The camera head of a small robot leans up to 90° forward and back on its mast, and is clamped by hand; this part, 40 a year, is the head's half of that hinge, out in the weather. With the hinge axis along x and z up, a friction disc 28 mm across covers the mast's flat from x = −1 to 0, an M6 clamping bolt runs along the axis, and its washer presses at x = −14. The head's square housing, 50 mm wide, has its underside at z = 23 with M3 threads at x and y = ±19.8, and is open there with a 43 mm bore, which this part must close against rain; the mast is 35 mm thick, with a step 17 mm below the axis, and the head's weight turns the hinge with at most 6.5 Nm.

I need a blade to be clamped and a plate to carry the housing, and I mill both from one bar of 6061, so no joint can work loose between them.

The blade fills the 13 mm between friction disc and washer. It is 28 mm wide with a round end, which covers the disc fully and clears the mast's step by 3 mm as the head swings. Even sideways, 6.5 Nm bends it with only 6,500 / 789 = 8 MPa, so the disc sets its width, not its strength.

The plate is 50 mm square and 4 mm thick, with four 3.4 mm holes for screws from below. It is also the housing's lid, so it has no opening inside the 43 mm bore; flange sealant goes on the rim round that, which is (50 − 43) / 2 = 3.5 mm wide at its narrowest. Its underside lies 19 mm from the axis. With the head leaned flat, it then passes the mast's 17.5 mm radius with 1.5 mm to spare.

The part in CadQuery (millimetres):

```python
"""Head lug."""

import cadquery as cq

LUG_Z = 19
BASE_Z = (23, 70)
BASE_W = 50
LINING_T = 1
LUG_T = 14

base = (
    cq.Workplane("XY", origin=(0, 0, LUG_Z))
    .rect(BASE_W, BASE_W)
    .extrude(BASE_Z[0] - LUG_Z)
    .edges("|Z")
    .fillet(4)
    .faces(">Z")
    .workplane()
    .polarArray(28, 45, 360, 4)
    .hole(3.4)
)

lug = (
    cq.Workplane("YZ", origin=(-LUG_T, 0, 0))
    .moveTo(-14, LUG_Z)
    .lineTo(-14, 0)
    .threePointArc((0, -14), (14, 0))
    .lineTo(14, LUG_Z)
    .close()
    .extrude(LUG_T - LINING_T)
    .faces("<X")
    .workplane()
    .hole(6.1)
)

result = base.union(lug)
```
